Design the lower face of a bonded sandwich table for a measuring microscope. The upper face is 430 stainless steel, 1524 x 1220 x 4 mm. Between the two stands a 51 mm high grid of thin steel strips with side walls, 1518 x 1214 mm over all.

Positions are from the table's middle, x to the right and y to the back. Four supports, 78 mm across, carry the table at x ±707, y ±556. Work of up to 100 kg may stand in the middle. At x ±707, y ±420, M8 screws come up from below into posts in the core. Three levelling valves touch the underside lightly with 13 mm buttons. A slack earth wire with an M4 ring ends at x 365, y 480.

The room may be 10 K warmer or cooler than when the table was bonded, and the table must stay flat. We make 12 tables a year.

In a sandwich the lower face takes the pull while the upper one is pressed. I make it the same size and thickness as the upper one, 1524 x 1220 x 4 mm, as a given weight of steel is stiffest when both faces share it equally. With the faces' middles 55 mm apart, 100 kg in mid-span bends the table by 981 x 1414³ / (48 x 206,000 x 7.4 million) = 0.04 mm.

The material follows from the 10 K. Mild steel grows only a little more than 430 stainless, and the difference bows the table by about 0.07 mm over 1414 mm. An aluminium face would bow it by 12.6e-6 x 10 x 1414² / (8 x 55) = 0.57 mm.

The sheet is laser-cut with four 9 mm holes for the M8 screws. The earth point is an M4 thread in the sheet itself; 4 mm gives it more than five turns. The underside is powder-coated against rust. The bonded side and the earth point are masked, as glue and current both need bare steel.

CAD program (CadQuery, mm):

```python
"""Bottom skin."""

import cadquery as cq


def about(half, middle=0):
    return (middle - half, middle + half)


QUARTER = 6.35
CLEAR = {3: 3.4, 4: 4.5, 5: 5.5, 6: 6.6, QUARTER: 7, 8: 9}
STAND_X = 757
LEG = 100
LEG_X = STAND_X - LEG / 2
RESTRAINT_YS = about(420)
TABLE_W = 1524
TABLE_D = 1220
SKIN_T = 4
TABLE_EARTH = (365, 480)


def make_bottom_skin():
    return (
        cq.Workplane("XY")
        .box(TABLE_W, TABLE_D, SKIN_T, centered=(True, True, False))
        .faces(">Z")
        .workplane(origin=(0, 0, SKIN_T))
        .pushPoints([(x, y) for x in about(LEG_X) for y in RESTRAINT_YS])
        .hole(CLEAR[8])
        .faces(">Z")
        .workplane(origin=(0, 0, SKIN_T))
        .pushPoints([TABLE_EARTH])
        .hole(4)
    )


result = make_bottom_skin()
```
